This lid closes a small servo's gear room, steadies its shafts and bolts to the chassis. From the centre of the 40.8 x 20.2 mm deck below it, the 6 mm output shaft is at x = -11.3, with a 10 x 2.5 bearing topping at z = 10.4 and a 6 x 1 O-ring above. Gear pins reach z = 11.4: 1.5 mm at (6.0, 3.9), 1.2 at (4.6, -3.6), 1.5 at (-1.5, -2.8), 2 at (-2.5, 3.8); their gears, at most 5.13 in radius, top at 10.5, 10.5, 8.9 and 7.5. A lip 18 wide and 1.8 high starts at x = -19.7 with corners of 7.5 radius; the motor's 18 mm stator, in a bore about x = 10.8, forms its round end and reaches z = 4.9. Round both lies a 0.6 seal cord; above them a 17 wide housing, rounded about the same centre, reaches z = 7.4, and its 3.5 pinion 9.6. M2 screws rise 3.7 at (±18.4, ±8.2).

M4 chassis screws sit on 48.5 x 10, their face at z = 2.8. The arm, above z = 12.5, pulls 245 N sideways at z = 15.9 and loads the bearing with 505 N. Expect mud; 6,000 a year.

Bearing seat and pin holes must agree with each other, so I mill the cover from 6061-T6 bar with all seats in one set-up, then anodise it. Gear room opens one side of the bearing's seat and leaves 1.4 mm of its height there: 505 / (10 x 1.4) = 36 MPa.

The ceiling has steps at z = 7.6, 9.0 and 10.65, which leave each gear 0.1 to 0.15 mm of end play. Pin holes have 0.05 mm play and stop 0.3 mm under the outer face. The walls fit lip and housing with 0.02 mm a side.

Four corner feet stand on the deck. Between them the rim is 0.45 mm higher and squeezes the 0.6 cord by a quarter. The O-ring seat is 7.7 mm across.

The tabs are 2 mm thick with open slots 4.4 wide. A pull across the case puts 245 x 13.1 / (2 x 10) = 160 N on each screw: 160 x 3.85 / (10.1 x 2² / 6) = 91 MPa at the root, well under the alloy's yield.

The model, in FreeCAD:

```python
"""Top cover. Heights count from the servo's floor, 13.5 mm below the deck: the brief's z = 0 is 13.5 here."""

import math
import FreeCAD as App
import Part
from FreeCAD import Vector


def polar(radius, angle, centre=(0, 0)):
    return centre[0] + radius * math.cos(math.radians(angle)), centre[1] + radius * math.sin(math.radians(angle))


def heading(a, b):
    return math.degrees(math.atan2(b[1] - a[1], b[0] - a[0]))


def apex(a, from_a, b, from_b):
    """The point at two given distances from a and b, on the right of the way from a to b."""
    base = math.dist(a, b)
    return polar(from_a, heading(a, b) - math.degrees(math.acos((from_a**2 + base**2 - from_b**2) / (2 * from_a * base))), a)


LENGTH, WIDTH, CORNER_R = 40.8, 20.2, 1
DECK_Z = 13.5
TOP_Z = 25.4
OUTPUT, MOTOR = (-11.3, 0), (10.8, 0)
SCREW_X = 18.4
SCREW_Y = 8.2
SCREW_D = 2
SCREWS = [(x, y) for x in (-SCREW_X, SCREW_X) for y in (-SCREW_Y, SCREW_Y)]
PITCH = {1.6: 0.35, 2: 0.4, 3: 0.5}
COVER_PLAY = 0.02
LEAD_IN, EDGE_BREAK = 0.3, 0.15
LIP_END_X = -19.7
LIP_CORNER_R = 7.5
HOUSING_R = 8.5
GEAR_ROOM = 0.3
POCKET_R = 1.6  # inside corners of milled pockets
TAB_Z, TAB_T, TAB_SPAN, TAB_R, TAB_BEVEL_X = 16.3, 2, 54.4, 2.5, 22.5
MOUNT_X, MOUNT_Y, MOUNT_W = 24.25, 5, 4.4
HOOD_R, HOOD_BEVEL = 2.5, 0.9
COLLAR_D, COLLAR_H, SHAFT_HOLE_D = 11.4, 0.35, 6.3
LABEL_X, LABEL_SIZE, LABEL_R, DIMPLE_D, MARK_DEPTH = 8.4, (16, 12.4), 1.6, 3, 0.1
FOOT_H, FOOT_CLEAR, FOOT_X, FOOT_Y = 0.45, 0.85, 15.6, 6  # the feet stand close to the seal, over the wall of the motor bore
PILOT_Z, PILOT_RUN_OUT = 18.8, 2
CEILING_Z, STEP_Z, ROOF_Z, ROOF_X, ROOF_Y = 21.1, 22.5, 24.15, 0.4, 0.4
BREAK_D, SEAL_SEAT_D, SEAL_SEAT_Z, SEAL_LEAD_IN = 5, 7.7, 25.15, 0.2
COVER_THREAD_DEPTH, COVER_DRILL_DEPTH = 4.6, 5.6


class Gear:
    """Involute teeth."""

    def __init__(self, module, teeth, shift):
        self.pitch_r = module * teeth / 2
        self.tip_r = self.pitch_r + module * min(1 + shift, MOST_ADDENDUM)


class Compound_gear:
    def __init__(self, wheel, pinion, pin_d):
        self.wheel = wheel
        self.pinion = pinion
        self.pin_d = pin_d


MOST_ADDENDUM = 1.3
MOTOR_SHIFT, FIRST_SHIFT, SECOND_SHIFT, THIRD_SHIFT, FOURTH_SHIFT = 0.5, 0.4, 0.5, 0.55, 0.6  # of each pinion; the wheel that it drives takes as much the other way
MOTOR_PINION = Gear(0.3, 9, MOTOR_SHIFT)
FIRST = Compound_gear(Gear(0.3, 32, -MOTOR_SHIFT), Gear(0.3, 18, FIRST_SHIFT), 1.5)
SECOND = Compound_gear(Gear(0.3, 33, -FIRST_SHIFT), Gear(0.3, 10, SECOND_SHIFT), 1.2)
THIRD = Compound_gear(Gear(0.3, 31, -SECOND_SHIFT), Gear(0.4, 9, THIRD_SHIFT), 1.5)
FOURTH = Compound_gear(Gear(0.4, 24, -THIRD_SHIFT), Gear(0.4, 11, FOURTH_SHIFT), 2)
OUTPUT_GEAR = Gear(0.4, 37, -FOURTH_SHIFT)
PIN_TOP_Z = 24.9
PIN_PLAY = 0.05
PIN_END_ROOM = 0.1
PIN_LEAD_IN = 0.12
FIRST_ANGLE, SECOND_ANGLE, FOURTH_ANGLE = 141, 259, 23
FIRST_AT = polar(MOTOR_PINION.pitch_r + FIRST.wheel.pitch_r, FIRST_ANGLE, MOTOR)
SECOND_AT = polar(FIRST.pinion.pitch_r + SECOND.wheel.pitch_r, SECOND_ANGLE, FIRST_AT)
FOURTH_AT = polar(FOURTH.pinion.pitch_r + OUTPUT_GEAR.pitch_r, FOURTH_ANGLE, OUTPUT)
THIRD_AT = apex(FOURTH_AT, THIRD.pinion.pitch_r + FOURTH.wheel.pitch_r, SECOND_AT, SECOND.pinion.pitch_r + THIRD.wheel.pitch_r)
PINS = [(FIRST, FIRST_AT), (SECOND, SECOND_AT), (THIRD, THIRD_AT), (FOURTH, FOURTH_AT)]
PIN_MOUTHS_Z = (ROOF_Z, ROOF_Z, STEP_Z, CEILING_Z)
UPPER_D, UPPER_W, UPPER_Z = 10, 2.5, 21.4
BEARING_FIT = 0.008
OUTPUT_END_PLAY = 0.1
BEARING_SEAT_Z = UPPER_Z + UPPER_W + OUTPUT_END_PLAY
SPLINE_END_Z = 29.4
STATOR_D = 18


def block(length, width, z, height, x=0):
    """A box centred on (x, 0) that stands on the height z."""
    return Part.makeBox(length, width, height, Vector(x - length / 2, -width / 2, z))


def rounded_block(length, width, radius, z, height, x=0):
    box = block(length, width, z, height, x)
    return box.makeFillet(radius, [e for e in box.Edges if e.BoundBox.ZLength > height / 2])


def cylinder(at, radius, z, height):
    return Part.makeCylinder(radius, height, Vector(at[0], at[1], z))


def edges_at(shape, z):
    return [e for e in shape.Edges if abs(e.CenterOfMass.z - z) < 0.001]


def round_ended(end_x, radius, corner_r, z, height, middle_x=MOTOR[0]):
    """A strip that is round about middle_x, and has two rounded corners at end_x."""
    corner_x, corner_y = end_x + corner_r, radius - corner_r
    turn = corner_r * math.sqrt(0.5)
    outline = Part.Wire([
        Part.Arc(Vector(middle_x, -radius, z), Vector(middle_x + radius, 0, z), Vector(middle_x, radius, z)).toShape(),
        Part.makeLine(Vector(middle_x, radius, z), Vector(corner_x, radius, z)),
        Part.Arc(Vector(corner_x, radius, z), Vector(corner_x - turn, corner_y + turn, z), Vector(end_x, corner_y, z)).toShape(),
        Part.makeLine(Vector(end_x, corner_y, z), Vector(end_x, -corner_y, z)),
        Part.Arc(Vector(end_x, -corner_y, z), Vector(corner_x - turn, -corner_y - turn, z), Vector(corner_x, -radius, z)).toShape(),
        Part.makeLine(Vector(corner_x, -radius, z), Vector(middle_x, -radius, z)),
    ])
    return Part.Face(outline).extrude(Vector(0, 0, height))


def lip(grow, z, height, run_out=0):
    return round_ended(LIP_END_X - grow, STATOR_D / 2 + grow, LIP_CORNER_R + grow, z, height, MOTOR[0] - run_out)


def tab_plate():
    plate = rounded_block(TAB_SPAN, WIDTH, TAB_R, TAB_Z, TAB_T)
    slots = []
    for y in (-MOUNT_Y, MOUNT_Y):
        end = cylinder((MOUNT_X, y), MOUNT_W / 2, TAB_Z, TAB_T)
        side = Part.makeBox(TAB_SPAN - 2 * MOUNT_X, MOUNT_W, TAB_T, Vector(MOUNT_X, y - MOUNT_W / 2, TAB_Z))
        slots += [end, side]
    slots += [s.rotated(Vector(0, 0, 0), Vector(0, 0, 1), 180) for s in slots]
    return plate.cut(slots).removeSplitter()


def marks():
    """The label's recess, and the dimples over two pins."""
    z = TOP_Z - MARK_DEPTH
    return [
        rounded_block(*LABEL_SIZE, LABEL_R, z, MARK_DEPTH, LABEL_X),
        *(cylinder(at, DIMPLE_D / 2, z, MARK_DEPTH) for at in (THIRD_AT, FOURTH_AT)),
    ]


def step(z, height):
    """Room for the third wheel in the top cover, opened toward the bearing so that no skin is left."""
    return [
        cylinder(THIRD_AT, THIRD.wheel.tip_r + GEAR_ROOM, z, height),
        cylinder(polar(UPPER_D / 2, heading(OUTPUT, THIRD_AT), OUTPUT), BREAK_D / 2, z, height),
    ]


def pilot(z, height):
    """The top cover's room above the stator: its round end fits the motor housing, as its lower walls fit the lip."""
    strip = lip(COVER_PLAY, z, height, PILOT_RUN_OUT)
    return strip.fuse(lip(HOUSING_R + COVER_PLAY - STATOR_D / 2, z, height)).removeSplitter()


def roof(z, height):
    """Room for the fast gears in the top cover; it leaves a pad over the third and the fourth pinion."""
    side_y = STATOR_D / 2 + COVER_PLAY
    points = [
        (THIRD_AT[0], -side_y),
        (LENGTH / 2, -side_y),
        (LENGTH / 2, side_y),
        (ROOF_X, side_y),
        (ROOF_X, ROOF_Y),
        (THIRD_AT[0], ROOF_Y),
    ]
    outline = Part.makePolygon([Vector(x, y, z) for x, y in points + points[:1]])
    room = Part.Face(outline).extrude(Vector(0, 0, height))
    corners = [
        e for e in room.Edges
        if e.BoundBox.ZLength > height / 2
        and e.CenterOfMass.x < ROOF_X + 0.1
        and math.dist((e.CenterOfMass.x, e.CenterOfMass.y), (ROOF_X, ROOF_Y)) > 0.1
    ]
    return room.makeFillet(POCKET_R, corners).common(pilot(z, height))


def drilled(at, z, diameter, depth):
    """A blind hole with a drill's point, from the height z upward."""
    point = diameter / 2 / math.tan(math.radians(59))
    tip = Part.makeCone(diameter / 2, 0, point, Vector(at[0], at[1], z + depth))
    return cylinder(at, diameter / 2, z, depth).fuse(tip)


def tapped(at, z, diameter, thread_depth, drill_depth):
    """A blind tapped hole, the thread at its major diameter."""
    return drilled(at, z, diameter - PITCH[diameter], drill_depth).fuse(cylinder(at, diameter / 2, z, thread_depth))


def countersunk(at, z, diameter, width):
    """The lead-in of a hole that goes from the height z upward."""
    return Part.makeCone(diameter / 2 + width, diameter / 2, width, Vector(at[0], at[1], z))


# Hood, tabs and skirt
plate = tab_plate()
middle = plate.common(block(2 * TAB_BEVEL_X, WIDTH, TAB_Z, TAB_T))
tabs = plate.makeChamfer(EDGE_BREAK, edges_at(plate, TAB_Z + TAB_T))
hood = rounded_block(LENGTH, WIDTH, HOOD_R, TAB_Z + TAB_T, TOP_Z - TAB_Z - TAB_T)
hood = hood.makeChamfer(HOOD_BEVEL, edges_at(hood, TOP_Z))
skirt = rounded_block(LENGTH, WIDTH, CORNER_R, DECK_Z, TAB_Z - DECK_Z)
cover = tabs.fuse(middle).fuse(hood).fuse(skirt).removeSplitter()

# Collar, label recess and the dimples over two pins
collar = Part.makeCone(COLLAR_D / 2, COLLAR_D / 2 - COLLAR_H, COLLAR_H, Vector(*OUTPUT, TOP_Z))
cover = cover.fuse(collar).cut(marks())

# Four feet stand on the deck; between them the rim squeezes the case seal
cover = cover.cut([
    lip(FOOT_CLEAR, DECK_Z, FOOT_H),
    block(2 * FOOT_X, WIDTH, DECK_Z, FOOT_H),
    block(LENGTH, 2 * FOOT_Y, DECK_Z, FOOT_H),
]).removeSplitter()

# Gear room in four levels
cover = cover.cut(lip(COVER_PLAY, DECK_Z, PILOT_Z - DECK_Z))
rim = [f for f in cover.Faces if f.BoundBox.ZLength < 0.001 and abs(f.CenterOfMass.z - DECK_Z - FOOT_H) < 0.001][0]
mouth = [w for w in rim.Wires if not w.isSame(rim.OuterWire)][0]
cover = cover.makeChamfer(EDGE_BREAK, mouth.Edges)
cover = cover.cut(pilot(PILOT_Z, CEILING_Z - PILOT_Z))
cover = cover.cut(step(CEILING_Z, STEP_Z - CEILING_Z))
cover = cover.cut(roof(CEILING_Z, ROOF_Z - CEILING_Z))

# Seats of bearing and shaft seal, pin holes and threads
holes = [
    cylinder(OUTPUT, (UPPER_D + BEARING_FIT) / 2, 0, BEARING_SEAT_Z),
    cylinder(OUTPUT, SEAL_SEAT_D / 2, 0, SEAL_SEAT_Z),
    cylinder(OUTPUT, SHAFT_HOLE_D / 2, 0, SPLINE_END_Z),
    countersunk(OUTPUT, CEILING_Z, UPPER_D + BEARING_FIT, LEAD_IN),
    countersunk(OUTPUT, BEARING_SEAT_Z, SEAL_SEAT_D, SEAL_LEAD_IN),
]
for (stage, at), z in zip(PINS, PIN_MOUTHS_Z):
    holes.append(cylinder(at, (stage.pin_d + PIN_PLAY) / 2, 0, PIN_TOP_Z + PIN_END_ROOM))
    holes.append(countersunk(at, z, stage.pin_d + PIN_PLAY, PIN_LEAD_IN))
for at in SCREWS:
    holes.append(tapped(at, DECK_Z, SCREW_D, COVER_THREAD_DEPTH, COVER_DRILL_DEPTH))
for hole in holes:
    cover = cover.cut(hole)

result = cover.removeSplitter()
Part.show(result)
```
